Stretch film leaves its machine over a roller that swings to take up slack. Two equal arms, one at each end, hold this roller to its pivot shaft.

- Pivot shaft: 16 mm, steel, can be welded.
- Roller: 32 mm across, on a fixed spindle with 12 mm ends and M6 threads in them. Its axis lies 80 mm from the pivot.
- Each arm has at least 8 mm of height between the roller's spindle and a bush flange.
- Film pull: 150 N at the roller.
- The swing is 30 degrees. It ends when the lower arm's edge meets a fixed post, 40 or 60 mm from the pivot; the posts will be placed to suit the arm's width.
- The film must not catch on the arms.
- 600 a year.

Flat plate is enough for this: 5 mm S235, laser-cut to a round-ended bar 30 mm wide. In the 8 mm available it leaves 3 mm over the bush flange.

The width follows from the roller. The arm's end has a radius of 15 mm against the roller's 16 mm, so nothing stands out where the film turns.

Load is small. Even if one arm took the whole pull, 150 N x 80 mm = 12 N m would give 19 MPa across the pivot hole. The straight edges also serve as stop faces, so no further feature is needed.

The pivot hole is 16.2 mm: the shaft slips through, and both arms are lined up before they are welded to it. At the other end a 6.6 mm hole takes the M6 screw that clamps the spindle. Arms and shaft are zinc plated.

The model, in build123d:

```python
"""Dancer arm."""

import math
from build123d import *

PLATE = 5
CLEAR = {3: 3.4, 4: 4.5, 5: 5.5, 6: 6.6, 8: 9, 10: 11, 12: 13.5}  # clearance holes
DANCER_ARM = 80
DANCER_ARM_W = 30
DANCER_D = 16


def bosses(plane, points, d, length, mode=Mode.ADD):
    """Adds cylinders that start on the plane; a negative length goes against its normal."""
    with Locations(*[plane.location * Pos(*p, length / 2) for p in points]):
        Cylinder(d / 2, abs(length), mode=mode)


def holes(plane, points, d, depth=None):
    """Drills from the plane along its normal, or right through both ways."""
    bosses(plane if depth else plane.offset(-2500), points, d, depth or 5000, Mode.SUBTRACT)


def slot(plane, a, b, width):
    with BuildSketch(plane) as sketch:
        with Locations(((a[0] + b[0]) / 2, (a[1] + b[1]) / 2)):
            SlotCenterToCenter(math.dist(a, b), width, rotation=math.degrees(math.atan2(b[1] - a[1], b[0] - a[0])))
    return sketch.sketch


with BuildPart() as arm:
    extrude(slot(Plane.XY, (0, 0), (DANCER_ARM, 0), DANCER_ARM_W), amount=PLATE)
    holes(Plane.XY, [(0, 0)], DANCER_D + 0.2)
    holes(Plane.XY, [(DANCER_ARM, 0)], CLEAR[6])

result = arm.part
```
